Two legs, joined at the top, carry a light motorcycle on its centre stand. We make 2,000 stands a year.

Datum is the pivot axis. Parked, the plane of the legs leans 20°, feet forward. A sleeve of 22 mm outside diameter surrounds the pivot. From it hangs a plate 55 mm wide, ending 43 mm down. Its rear face lies 1 mm ahead of the axis, parallel to the legs. The legs join that face.

The ground is 298 mm below the pivot. The feet are 3 mm plates, 221 mm apart between centres, with toes bent up 77° on a 6 mm inside radius that starts under each leg's axis. A 4 mm hole in each sole vents and drains its leg.

Load: 2,300 N on both feet, with friction of 0.5 if they slip. Limit: 1.2 kg. Salt water gets everywhere.

One tube bent once makes both legs and saves a joint at the most loaded place. The worst section is where the tube leaves the plate's edge; the foot is 95 mm ahead of it, 83 mm outboard and 265 mm below. With 1,150 N up and 575 N along the ground, the moment is 283 Nm.

A 22 × 3.5 mm tube has 820 mm³, so it sees 345 MPa, just inside S355. A 3 mm wall would reach 376 MPa. Solid bar would weigh almost 2 kg; the tube weighs about 1.04 kg.

The bend radius is 56 mm, about 2.5 diameters, which suits rotary draw bending. The legs leave it splayed 13° a side. The crown's axis is 24 mm down from the pivot, which leaves 4 mm to the sleeve for a weld.

The ends are milled to the soles and toe bends, so the feet fit closely before welding. Powder coat follows. It doesn't reach the bore, where salt water gets in through the holes in the soles. Rust 0.2 mm deep in there would leave 794 mm³ and raise the stress to 356 MPa, past S355. So after coating, cavity wax must be sprayed in through both holes, and the holes left open.

The model, in OpenSCAD:

```openscad
/*
Leg hoop. Both legs, bent from one tube; the ends are cut to lie in the feet.

The origin lies in the plane of the legs, 10 mm squarely behind the pivot axis; z runs up that plane and x to the rear.
*/

$fn = 96;
eps = 0.01;

PIVOT_HEIGHT = 298;
LEAN = 20;  // legs past vertical, on the down stop
TUBE = 22;
CROWN = 24;
SETBACK = 10;  // of the legs behind the pivot
WALL = 3.5;
HOOP_R = 56;
SPLAY = 13;
SHEET = 3;
SHEET_R = 6;
TOE_ANGLE = 77;
// where the hoop's bend ends
KNEE_Y = HOOP_R * cos(SPLAY);
KNEE_DEPTH = CROWN + HOOP_R * (1 - sin(SPLAY));
SOLE_DEPTH = (PIVOT_HEIGHT - SHEET - SETBACK * sin(LEAN)) / cos(LEAN);
LEG_END = SOLE_DEPTH + 6;  // as bent, before the ends are cut to the feet

function leg_y(depth) = KNEE_Y + (depth - KNEE_DEPTH) * tan(SPLAY);

module tube_section() {
    difference() {
        circle(d = TUBE);
        circle(r = TUBE / 2 - WALL);
    }
}

module leg() {
    rotate(SPLAY)
        translate([HOOP_R, eps, 0])
            rotate([90, 0, 0])
                linear_extrude((LEG_END - KNEE_DEPTH) / cos(SPLAY) + eps)
                    tube_section();
}

module hoop() {
    translate([0, 0, -CROWN - HOOP_R])
        rotate([90, 0, 90]) {
            rotate(SPLAY)
                rotate_extrude(angle = 180 - 2 * SPLAY)
                    translate([HOOP_R, 0])
                        tube_section();
            leg();
            mirror([1, 0, 0]) leg();
        }
}

// The underside of the feet, with x along the sole
module feet() {
    steps = 24;
    bend = [
        for (i = [0 : steps])
            let (a = TOE_ANGLE * i / steps)
                [-SHEET_R * sin(a), SHEET + SHEET_R * (1 - cos(a))]
    ];
    toe = bend[steps] + TUBE * [-cos(TOE_ANGLE), sin(TOE_ANGLE)];

    translate([SHEET * sin(LEAN), 0, -SOLE_DEPTH - SHEET * cos(LEAN)])
        rotate([90, -LEAN, 0])
            linear_extrude(6 * leg_y(LEG_END), center = true)
                polygon(concat(
                    [[TUBE, SHEET]],
                    bend,
                    [toe, toe - [TUBE, 0], [-TUBE, -TUBE], [TUBE, -TUBE]]
                ));
}

difference() {
    hoop();
    feet();
}
```
